- This part closes the top of an outrunner's bell and carries an anticlockwise propeller.
- Heights are from the motor's mounting face.
- Steel ring: bore 25.5, outside 27.5, top edge at 20.5 mm.
- Fourteen magnets inside the ring, 4.2 wide and 1.5 thick, tops at 19 mm, to be evenly spaced.
- Stator: 22 mm across; coil ends reach 20.5 mm.
- Shaft: 4.025 mm, from a collar face at 22 up to 28.5 mm.
- Propeller: recess 14.2 mm across with flats 12.2 apart and 3 mm deep, its ceiling at 31.5 mm; bore 6.1; top face at 35.5 mm.
- An M6 nut clamps the propeller at 2 N m.
- Loads: 6.7 N upward, 0.15 N m, 7,000 rpm. The stator needs cooling air.
- Yearly need: 2,000.

One piece from ring to stud keeps the propeller true to the shaft, so I turn it from 6061 in two set-ups and mill the rest.

A 25.45 mm spigot centres the ring and leaves room for glue. Fourteen pockets in its edge, 4.3 mm wide and 1.5 deep, space the magnets. The ceiling at 22 mm sits on the shaft's collar and clears the coils by 1.5 mm. Six 5.5 mm vents let the air through.

The shaft's bore is reamed to 4 mm inside an 8 mm neck, which leaves a 2 mm wall round the press fit.

Above it a 14 mm flange with flats 12 mm apart drives the propeller, and the stud's plain foot centres it. The M6 thread is right-handed, so a nut that lags as the anticlockwise rotor speeds up turns tighter. At 2 N m the clamp is about 2 / (0.2 x 0.006) = 1,670 N. The 4.6 mm thread relief then sees 100 MPa in tension, well under the alloy's yield.

CAD program (CadQuery, mm):

```python
"""Rotor cap RH. The bell's cap with the propeller's neck, flange and stud; its M6 thread is cut right-handed."""

import math
import cadquery as cq

ON_FLOOR = (True, True, False)
MOTOR_D = 27.5
SHAFT_D = 4
STACK_Z = 7
STACK_H = 12
POLES = 14
MAGNET_W = 4.2
RING_Z, RING_H, RING_BORE = 5.5, 15, 25.5
CAP_Z, CAP_TOP, CAP_R = RING_Z + RING_H, 24.5, 2.5
POCKET_Z, POCKET_W, POCKET_DEPTH = STACK_Z + STACK_H, MAGNET_W + 0.1, 1.5  # the pockets in the spigot that space the magnets
SPIGOT_Z, SPIGOT_D, CAP_ROOM, CAP_CEILING = POCKET_Z - POCKET_DEPTH, RING_BORE - 0.05, 23, 22  # the spigot leaves a gap for the glue
VENTS, VENT_R, VENT_D = 6, 8, 5.5
NECK_D, NECK_R = 8, 0.5
FLANGE_D, FLANGE_AF, FLANGE_Z, FLANGE_TOP = 14, 12, 29, 31.5  # the propeller's seat with its two driving flats, inside the hub
STUD_D, STUD_TOP, RELIEF_D, RELIEF_W, RELIEF_Z = 6, 42.2, 4.6, 1.8, 33  # M6
SHAFT_SEAT = SHAFT_D
SEAT_DRILL = 3.8
SEAT_DEPTH = (7, 7.7)


def point_of(diameter):
    """The length of a 118 degree drill point."""
    return diameter / 2 / math.tan(math.radians(59))


r, c, stud, neck, flange = MOTOR_D / 2, 0.3, STUD_D / 2, NECK_D / 2, FLANGE_D / 2
reamed, drilled = (CAP_CEILING + depth for depth in SEAT_DEPTH)
cap = (
    cq.Workplane("XZ")
    .moveTo(0, drilled + point_of(SEAT_DRILL))
    .lineTo(SEAT_DRILL / 2, drilled)
    .lineTo(SEAT_DRILL / 2, reamed)
    .lineTo(SHAFT_SEAT / 2, reamed)
    .lineTo(SHAFT_SEAT / 2, CAP_CEILING + c)
    .lineTo(SHAFT_SEAT / 2 + c, CAP_CEILING)
    .lineTo(CAP_ROOM / 2, CAP_CEILING)
    .lineTo(CAP_ROOM / 2, SPIGOT_Z)
    .lineTo(SPIGOT_D / 2 - c, SPIGOT_Z)
    .lineTo(SPIGOT_D / 2, SPIGOT_Z + c)
    .lineTo(SPIGOT_D / 2, CAP_Z)
    .lineTo(r, CAP_Z)
    .lineTo(r, CAP_TOP - CAP_R)
    .radiusArc((r - CAP_R, CAP_TOP), -CAP_R)
    .lineTo(neck + NECK_R, CAP_TOP)
    .radiusArc((neck, CAP_TOP + NECK_R), NECK_R)
    .lineTo(neck, FLANGE_Z - NECK_R)
    .radiusArc((neck + NECK_R, FLANGE_Z), NECK_R)
    .lineTo(flange, FLANGE_Z)
    .lineTo(flange, FLANGE_TOP - c)
    .lineTo(flange - c, FLANGE_TOP)
    .lineTo(stud, FLANGE_TOP)
    .lineTo(stud, RELIEF_Z)
    .lineTo(RELIEF_D / 2, RELIEF_Z)
    .lineTo(RELIEF_D / 2, RELIEF_Z + RELIEF_W)
    .lineTo(stud, RELIEF_Z + RELIEF_W)
    .lineTo(stud, STUD_TOP - 0.7)
    .lineTo(stud - 0.7, STUD_TOP)
    .lineTo(0, STUD_TOP)
    .close()
    .revolve(360, (0, 0, 0), (0, 1, 0))
)

spigot_end = cq.Workplane("XY", origin=(0, 0, SPIGOT_Z))
vents = spigot_end.polarArray(VENT_R, 0, 360, VENTS).circle(VENT_D / 2).extrude(CAP_TOP - SPIGOT_Z)
pockets = spigot_end.polarArray(CAP_ROOM / 2 - 1, 0, 360, POLES).box(
    3, POCKET_W, POCKET_DEPTH, centered=(False, True, False), combine=False
)
flats = (
    cq.Workplane("XY", origin=(0, 0, FLANGE_Z))
    .pushPoints([(0, FLANGE_AF / 2 + 1), (0, -FLANGE_AF / 2 - 1)])
    .box(FLANGE_D, 2, FLANGE_TOP - FLANGE_Z, centered=ON_FLOOR, combine=False)
)

result = cap.cut(vents).cut(pockets).cut(flats)
```
